This part joins a strain-wave reducer to the shoulder of a robot's limb and carries the limb's main bearing. Datum: the shoulder plate's outer face, z outward.
- Plate: 8 thick, bore 90, twelve M5 threads on a 100 circle.
- Bearing 55 × 68 × 7, sealed on both sides, from z = −8 to −1; up to 2.7 kN radial.
- The reducer's fixed ring, 110 outside and 14 thick, seats at z = 25 and must be centred; twelve 5.5 holes on the same 100 circle. Peak torque 372 N m.
- A flexing cup, 80.7 across, turns inside; its floor is at z = 1.7.
- A 52 mm motor lies parallel, its axis as near as 84.8.
- M8 stop screws pass through the plate and stand 2 proud of its outer face, the nearest 62 from the axis.
- It encloses the reducer's grease.
- Eight a year.

Bearing, plate and reducer ring must share one axis, and every surface is round, so this is a turned part in 6061-T6, made from a sawn billet in two chuckings.

A barrel of 89.98 enters the plate and holds the bearing in a 67.98 seat, with 11 mm of wall round it. The seat ends in a 2.5 mm shoulder. At the far end a lip 3 mm deep and 110 inside centres the ring.

The outside is 114. The motor comes to 84.8 − 26 = 58.8 from the axis, so 1.8 mm stays free. The nearest stop screw comes to 62 − 4 = 58 and leaves 1.0. Inside, 84 leaves 1.6 mm round the cup, and its floor clears the shoulder by 1.2. The bearing's seals keep the grease from leaving through the shoulder's 63 mm opening.

Twelve long M5 screws clamp ring and housing to the plate. At 6.5 kN each and a friction of 0.15 they hold 12 × 6,500 × 0.15 × 0.05 = 585 N m, above the 372 peak. Their holes are drilled in a jig.

The model, in build123d:

```python
"""Reducer housing. z = 0 seats on the drive plate; the barrel holds the lift bearing, the lip centres the circular spline."""

import math
from build123d import *

LEAD_IN = 0.5  # chamfer at every seat and shaft end
SLIP = 0.02  # off a shaft that is pushed in by hand
TIGHT = 0.02  # off an aluminium bore that holds an outer ring or a dowel, N7
CLEAR = {2: 2.4, 3: 3.4, 4: 4.5, 5: 5.5, 6: 6.6, 8: 9}
PLATE_T = 8
SPLINE_D = 110
SPLINE_PCD = 100
SPLINE_BOLTS = 12
LIFT_BEARING = (55, 68, 7)
REDUCER_D, REDUCER_BARREL, REDUCER_ROOM, REDUCER_L, REDUCER_LIP = 114, 90, 84, 25, 3
LOW = (Align.CENTER, Align.CENTER, Align.MIN)
Z = Vector(0, 0, 1)


def ring(d, count, z=0, first=0):
    """Points on a bolt circle about z."""
    angles = [math.radians(first + 360 * k / count) for k in range(count)]
    return [(d / 2 * math.cos(a), d / 2 * math.sin(a), z) for a in angles]


def drill(spots, way, d, depth):
    with Locations(*[Plane(p, z_dir=way) for p in spots]):
        Cylinder(d / 2, depth, align=LOW, mode=Mode.SUBTRACT)


def section(outside, inside=(), start=0, edge=LEAD_IN):
    """Half the section of a round piece, from steps (diameter, z where it ends); outer corners are chamfered."""
    def wall(steps):
        starts = [start, *(z for _, z in steps)]
        return [p for (d, z), z0 in zip(steps, starts) for p in ((d / 2, z0), (d / 2, z))]
    points = wall(outside) + wall(inside or [(0, outside[-1][1])])[::-1]
    outline = []
    for a, b, c in zip(points[-1:] + points, points, points[1:] + points[:1]):
        u, v = Vector(b) - Vector(a), Vector(c) - Vector(b)
        size = min(edge, u.length / 2.5, v.length / 2.5)
        if u.cross(v).Z > 0 and b[0] > 0 and size > 0.15:
            outline += [Vector(b) - u.normalized() * size, Vector(b) + v.normalized() * size]
        else:
            outline.append(Vector(b))
    with BuildSketch(Plane.XZ) as half:
        Polygon(*outline, align=None)
    return half.sketch


def spline_bolts(z=0):
    return ring(SPLINE_PCD, SPLINE_BOLTS, z, 180 / SPLINE_BOLTS)


end, bearing = REDUCER_L + REDUCER_LIP, LIFT_BEARING[2] - PLATE_T
with BuildPart() as housing:
    revolve(section([(REDUCER_BARREL - SLIP, 0), (REDUCER_D, end)],
                    [(LIFT_BEARING[1] - TIGHT, bearing), (LIFT_BEARING[1] - 5, 0.5), (REDUCER_ROOM, REDUCER_L), (SPLINE_D, end)], start=-PLATE_T), Axis.Z)
    drill(spline_bolts(), Z, CLEAR[5], REDUCER_L)

result = housing.part
```
